- Lies under three M10 screw heads that bolt a robot's cast aluminium arm to its elbow reducer. The joint carries torque by friction, so full preload must last.
- From the elbow axis: one screw at radius 33 mm, and one on each side of it at radius 38 mm, turned 35°.
- Each screw pulls with about 46 kN; its head is Ø16.
- The casting should see no more than about 150 MPa on average.
- Raised flat pad on the casting: its edge runs about 11.6 mm outside the centres of the outer two screws.
- A round foot in a bore centred on the axis needs Ø47 kept clear.
- Two per robot, 400 a year.

A bare M10 head bears on about 106 mm², so 46 kN would press the aluminium with 430 MPa. It would creep and the preload would fade. One plate under all three heads has about 1,300 mm² of contact, and 3 × 46,000 / 1,300 = 106 MPa.

S355 is hard enough under the heads and cheap. The plate is 5 mm thick so that it passes the load on beyond each head. A laser cuts outline and holes in one go, and nothing needs machining.

The outline runs 11.5 mm round the centres of the outer two screws and so stays on the pad. An arc of Ø47 is cut from the inner edge for the foot beside it. The holes are Ø11, an ordinary clearance, because friction and not the shank carries the torque.

The model, in OpenSCAD:

```openscad
// Elbow plate.

$fn = 96;

CLEAR_10 = 11;
LEAD = 0.5;  // taken off the pad's drawn radius to give the plate's
output_bolts = [10, 76, 66];  // thread, circle of the outer four, circle of the middle two
BOLT_PAD_R = 12;
BOLT_PLATE = 5;
STUB_FOOT_D = 46;

turn = 35;  // of the outer bolts from the middle one
radius = BOLT_PAD_R - LEAD;
clear_d = STUB_FOOT_D + 1;
eps = 0.01;

function polar(radius, angle) = radius * [cos(angle), sin(angle)];

output_points = [
    polar(output_bolts[1] / 2, 90 - turn),
    polar(output_bolts[2] / 2, 90),
    polar(output_bolts[1] / 2, 90 + turn)
];

// The raised oblong under three screws.
module bolt_pad(radius) {
    reach = output_bolts[1] / 2 + radius;
    hull() {
        for (i = [0, 2])
            translate(output_points[i])
                circle(radius);
        polygon([for (a = [90 - turn : 90 + turn]) polar(reach, a)]);
    }
}

difference() {
    linear_extrude(BOLT_PLATE)
        bolt_pad(radius);

    for (p = output_points)
        translate([p[0], p[1], -eps])
            cylinder(h = BOLT_PLATE + 2 * eps, d = CLEAR_10);

    translate([0, 0, -eps])
        cylinder(h = BOLT_PLATE + 2 * eps, d = clear_d);
}
```
